- Spring arm that presses a carbon on a small motor's commutator and feeds it current. Two per motor, 200,000 a year.
- Datum: commutator axis, x toward the terminal. The commutator is 5.0 mm across.
- Terminal: a flat foot whose inner face is at x = 8.9 mm, 3 mm wide (y = ±1.5). The arm is welded to it, and a plastic cheek traps it over that width.
- Carbon: 1.5 × 1.4 mm, 1.8 mm long, touching the commutator at x = 0 on the -y side. Its back has a round-ended tenon, 1.1 × 0.8 × 0.5 mm, to be bonded in.
- Force: about 0.14 N when new, at least 0.07 N after 1 mm of wear.
- 0.3 A running, 1 A stalled.
- The housing wall is 10 mm from the axis.

The arm must be springy, conduct and take a weld, so it is phosphor bronze strip, 0.12 mm thick and 2 mm wide, blanked and bent once.

The root lies flat on the terminal, runs past the cheek to y = -4.3 mm and turns square toward the carbon. Both parts flex: 8.8 mm of leaf and 2.8 mm of free root give about 14 mm per newton. A preload of 2 mm therefore makes 0.14 N, and after 1 mm of wear half is left. To get it, the arm is bent 2 mm further than it sits.

At the bend 0.14 × 8.8 = 1.2 N mm makes about 260 MPa, well within spring temper. The bend has a 0.4 mm inner radius, and its corner stays inside the housing wall.

A slot is there for the carbon's tenon. It sits where the bending moment has run out, so it does not weaken the spring. It is 1.2 × 0.9 mm, which gives the tenon 0.05 mm all round; at the tenon's own size, 1.1 × 0.8 mm, there would be no play for tolerances or glue. The carbon's back still covers the slot, by 0.15 mm at its ends and 0.25 mm at its sides. The leaf ends 1.2 mm beyond the carbon's centre.

CAD program (OpenSCAD, mm):

```openscad
// Brush. A leaf from the terminal on +x, with a window for its carbon. Drawn as it sits; when made, it is bent 2 mm further at the carbon.

$fn = 96;

BARREL_D = 4.4;
SEGMENT_T = 0.3;
COMMUTATOR_D = BARREL_D + 2 * SEGMENT_T;
TERMINAL_R = 9.15;
TERMINAL_T = 0.5;
BRUSH_T = 0.12;
BRUSH_W = 2;
BRUSH_BEND_R = 0.4;
BRUSH_ROOT = 1.2;
BRUSH_TIP = 1.2;
CARBON_L = 1.8;
TENON_W = 1.1;
TENON_T = 0.8;
TENON_PLAY = 0.05;  // all round, for tolerances and glue
LEAF_Y = -COMMUTATOR_D / 2 - CARBON_L;
eps = 0.01;

back = TERMINAL_R - TERMINAL_T / 2;
face = LEAF_Y;
bend = [back - BRUSH_T - BRUSH_BEND_R, face + BRUSH_BEND_R];  // centre of both bend radii

function arc(c, r, from, to, steps = $fn / 4) =
    [for (i = [0 : steps]) let (a = from + (to - from) * i / steps) c + r * [cos(a), sin(a)]];

module leaf() {
    polygon(concat(
        [[back, BRUSH_ROOT], [back - BRUSH_T, BRUSH_ROOT]],
        arc(bend, BRUSH_BEND_R, 0, -90),
        [[-BRUSH_TIP, face], [-BRUSH_TIP, face - BRUSH_T]],
        arc(bend, BRUSH_BEND_R + BRUSH_T, -90, 0)
    ));
}

module slot(length, width) {
    hull()
        for (side = [-1, 1])
            translate([side * (length - width) / 2, 0])
                circle(d = width);
}

difference() {
    linear_extrude(BRUSH_W, center = true)
        leaf();
    rotate([90, 0, 0])
        linear_extrude(BRUSH_T - face + eps)
            slot(TENON_W + 2 * TENON_PLAY, TENON_T + 2 * TENON_PLAY);
}
```
